This is the lower half of a servo motor's terminal box, in which a fitter connects the power cable; 3,000 a year, in dust and splashes. From the centre of its underside, with y rearward and z up, it stands on a flat seat 60 mm wide from y -35 to 32 over a gasket 0.8 mm thick when squeezed, with M4 threads at (±21.5, -25) and (±21.5, 20) and an M20 thread at (-10, 4) for the hollow nipple, 24 mm across flats, that is screwed in from inside the box and passes the motor's leads. It carries a terminal block (16 mm square, 12 high, feet 22 mm apart, wire entries 5 mm up), a signal socket with feet 28 mm apart, two M4 earth points (one for a saddle clamp 8 mm wide, whose legs stand 11 mm apart inside and reach 3.5 mm down, and one for a ring lug), an M16 × 1.5 gland with 6 mm of thread, and a connector on a 29 mm square foot with M3 screws 23 mm apart and a 22.2 mm tail; both cables leave rearward, a lid closes it with two M4 screws 71 mm apart, and the whole box may be 50 mm high.

Bosses at several heights and a shaped joint make this a pressure die casting in A380, drilled and tapped from three sides.

The connector's 29 mm foot needs a tall rear wall, but a box that tall all round would bury the terminals. The joint therefore slopes at 22 degrees. At the rear the flat seat reaches 32 mm up, while in front the wall is low and the terminal block stands above it, open to a screwdriver.

The block's bosses are 12 mm high, which puts its wire entries level with the gland at 17 mm. The rear wall is about 5 mm thick at the gland, for three turns of thread. Ribs behind the connector's M3 holes keep them blind, so no water follows the screws.

Underneath, a 0.8 mm land rests on the seat and sets the gasket's squeeze. The fixing screws lie inside it. Two ears outside the walls take the lid's screws, so these don't pierce the sealed room either.

CAD program (CadQuery, mm):

```python
"""Box base."""

from math import cos, radians, sin, tan
import cadquery as cq

THREADS = {3: (0.5, 2.5, 3.4), 4: (0.7, 3.3, 4.5), 6: (1, 5, 6.6), 16: (1.5, 14.5, 16.5), 20: (1.5, 18.5, 20.5)}
DRILL_POINT = 140
GASKET_GAP = 0.8
BOX_W, BOX_L, BOX_H = 60, 70, 40
BOX_CORNER_R = 2.5
BOX_DRAFT = 1
JOINT_H, JOINT_SLOPE = 20.3, 22
RIM_W, RIM_L, RIM_T, RIM_EDGE_R = 65, 74.5, 1.6, 0.8
EAR_X = 35.5
EAR_D = 13
EAR_BLEND_R = 1
BASE_EAR_D, BASE_EAR_UNDERSIDE = 10, 14.5
LAND = (51.6, 58.6)
LAND_Y = -1.4
BOX_WALL, BOX_REAR_WALL, BOX_FLOOR, BOX_CORE_DRAFT = 2.5, 6, 3.5, 2
BOX_SCREWS = [(x, y) for x in (21.5, -21.5) for y in (-25, 20)]
NIPPLE_AT = (-10, 4)
NIPPLE_D = 20
BOSS_D = 6
BLOCK_AT = (11, -13)
BLOCK_SCREW_PITCH = 22
BLOCK_BOSS_H = 12
SOCKET_AT = (0, -27)
SOCKET_SCREW_PITCH = 28
SOCKET_BOSS_H = 7
SADDLE_SPAN = 11
SADDLE_W = 8
EARTH_AT, EARTH_PAD, EARTH_PAD_R, EARTH_BOSS_H = (18.5, 5), (SADDLE_SPAN - 0.6, SADDLE_W + 1), 0.8, 8.5
LUG_AT, LUG_BOSS_D = (5.5, 18), 8
PORT_X, GLAND_X, PORT_H = 15, 16.5, 17
PORT_FACE, PORT_FACE_TOP = BOX_L / 2 - 0.7, 32
PORT_BORE = 23
PORT_RIB_W, PORT_RIB_DEPTH, PORT_THREAD_DEPTH, PORT_DRILL_DEPTH = 5, 8.4, 6, 6.8  # ribs keep the screws' holes blind
RECEPTACLE_HOLES = 23
GLAND_D = 16
JOINT = cq.Plane((0, 0, JOINT_H), (1, 0, 0), (0, -sin(radians(JOINT_SLOPE)), cos(radians(JOINT_SLOPE))))
PORT_WALL = cq.Plane((0, PORT_FACE, PORT_H), (-1, 0, 0), (0, 1, 0))


def rounded(length, width, r):
    return cq.Sketch().rect(length, width).vertices().fillet(r)


def tapped(d, thread_depth, drill_depth):
    """What tap drill and tap take out below z = 0."""
    drill_r = THREADS[d][1] / 2
    return (
        cq.Workplane("XZ")
        .polyline([
            (0, 0),
            (d / 2, 0),
            (d / 2, -thread_depth),
            (drill_r, -thread_depth),
            (drill_r, -drill_depth),
            (0, -drill_depth - drill_r / tan(radians(DRILL_POINT / 2))),
        ])
        .close()
        .revolve(360, (0, 0), (0, 1))
    )


BLOCK_SCREWS = [(BLOCK_AT[0] + side * BLOCK_SCREW_PITCH / 2, BLOCK_AT[1]) for side in (1, -1)]
SOCKET_SCREWS = [(SOCKET_AT[0] + side * SOCKET_SCREW_PITCH / 2, SOCKET_AT[1]) for side in (1, -1)]
RECEPTACLE_SCREWS = [(PORT_X + x * RECEPTACLE_HOLES / 2, y * RECEPTACLE_HOLES / 2) for x in (1, -1) for y in (1, -1)]


def rim():
    """The rim's upright prism, below the joint; its edge away from the joint is rounded."""
    return (
        cq.Workplane("XY", origin=(0, 0, -5))
        .placeSketch(rounded(RIM_W, RIM_L, BOX_CORNER_R + 1))
        .extrude(BOX_H + 10)
        .intersect(cq.Workplane(JOINT).rect(2 * BOX_W, 2 * BOX_L).extrude(-RIM_T))
        .faces(cq.selectors.DirectionMinMaxSelector(JOINT.zDir, False))
        .edges()
        .fillet(RIM_EDGE_R)
    )


def ears():
    """Both ears in one piece, which runs through the box."""
    return (
        cq.Workplane("XY", origin=(0, 0.5, BASE_EAR_UNDERSIDE))
        .slot2D(2 * EAR_X + BASE_EAR_D, BASE_EAR_D)
        .copyWorkplane(cq.Workplane(JOINT))
        .slot2D(2 * EAR_X + EAR_D, EAR_D)
        .loft(ruled=True)
    )


def base_room():
    """The inside of the base, from its floor to above the joint."""
    length = BOX_L - BOX_WALL - BOX_REAR_WALL
    room = (
        cq.Workplane("XY", origin=(0, (BOX_WALL - BOX_REAR_WALL) / 2, BOX_FLOOR))
        .placeSketch(rounded(BOX_W - 2 * BOX_WALL - 1.5, length - 0.6, 2))
        .extrude(BOX_H, taper=-BOX_CORE_DRAFT)
        .faces("<Z")
        .edges()
        .fillet(1)
    )
    # Ribs behind the receptacle's screws
    for x, wide in ((RECEPTACLE_HOLES / 2 - PORT_X, PORT_RIB_W), (-RECEPTACLE_HOLES / 2 - PORT_X - PORT_RIB_W / 2, 2 * PORT_RIB_W)):
        room = room.cut(
            cq.Workplane("XY", origin=(x, PORT_FACE - PORT_RIB_DEPTH / 2, BOX_H))
            .placeSketch(rounded(wide, PORT_RIB_DEPTH, 1.5))
            .extrude(-BOX_H, taper=-1)
        )
    return room


def box_base_casting():
    """Pressure die casting, parted along the sloping joint."""
    casting = (
        cq.Workplane("XY")
        .placeSketch(rounded(BOX_W - 0.6, BOX_L - 0.6, BOX_CORNER_R))
        .extrude(BOX_H, taper=-BOX_DRAFT)
        .cut(cq.Workplane(JOINT).rect(2 * BOX_W, 2 * BOX_L).extrude(BOX_H))
        .union(ears())
    )
    # The ears' edges along the box's side walls
    casting = (
        casting.edges()
        .filter(
            lambda e: abs(abs(e.Center().x) - BOX_W / 2) < 1
            and abs(e.Center().y) < EAR_D / 2
            and e.Center().z > BASE_EAR_UNDERSIDE - 1
        )
        .fillet(EAR_BLEND_R)
    )
    land = (
        cq.Workplane("XY", origin=(0, LAND_Y, 0))
        .placeSketch(rounded(*LAND, 1))
        .extrude(-GASKET_GAP, taper=10)
    )
    casting = casting.union(rim()).union(land).cut(base_room())
    # Bosses for terminal block, signal socket and bonding lug, the earth pad, and the cored hole of the nipple
    earth_pad = (
        cq.Workplane("XY", origin=(*EARTH_AT, EARTH_BOSS_H))
        .placeSketch(rounded(*EARTH_PAD, 1.5 * EARTH_PAD_R))
        .extrude(BOX_FLOOR - 1 - EARTH_BOSS_H, taper=-BOX_CORE_DRAFT)
        .faces(">Z")
        .edges()
        .fillet(EARTH_PAD_R)
    )
    casting = casting.union(earth_pad)
    for points, d, top in ((BLOCK_SCREWS, BOSS_D, BLOCK_BOSS_H), (SOCKET_SCREWS, BOSS_D, SOCKET_BOSS_H), ([LUG_AT], LUG_BOSS_D, EARTH_BOSS_H)):
        casting = casting.union(
            cq.Workplane("XY", origin=(0, 0, top))
            .pushPoints(points)
            .circle(d / 2)
            .extrude(BOX_FLOOR - 1 - top, taper=-3)
        )
    nipple_hole = (
        cq.Workplane("XY", origin=(*NIPPLE_AT, -GASKET_GAP))
        .circle(THREADS[NIPPLE_D][2] / 2)
        .extrude(BOX_FLOOR + GASKET_GAP, taper=-3.5)
    )
    return casting.cut(nipple_hole)


base = (
    box_base_casting()
    .copyWorkplane(cq.Workplane("XY", origin=(0, 0, BOX_H)))
    .pushPoints(BOX_SCREWS)
    .hole(THREADS[4][2])
    .pushPoints(BLOCK_SCREWS + SOCKET_SCREWS)
    .hole(3)
    .pushPoints([EARTH_AT, LUG_AT])
    .hole(4)
)
# Flat seat and holes for receptacle and gland
base = base.cut(
    cq.Workplane("XY", origin=(0, PORT_FACE, PORT_FACE_TOP - BOX_H))
    .box(2 * BOX_W, 5, BOX_H, centered=(True, False, False))
)
receptacle_thread = tapped(3, PORT_THREAD_DEPTH, PORT_DRILL_DEPTH).val()
base = (
    base.copyWorkplane(cq.Workplane(PORT_WALL))
    .pushPoints([(-GLAND_X, 0)])
    .hole(GLAND_D, BOX_REAR_WALL + 0.5)
    .pushPoints([(PORT_X, 0)])
    .hole(PORT_BORE, PORT_RIB_DEPTH + 1)
    .pushPoints(RECEPTACLE_SCREWS)
    .cutEach(lambda loc: receptacle_thread.moved(loc), True)
)
base = (
    base.copyWorkplane(cq.Workplane(JOINT))
    .rarray(2 * EAR_X, 1, 2, 1)
    .hole(4, 12)
)

result = base
```
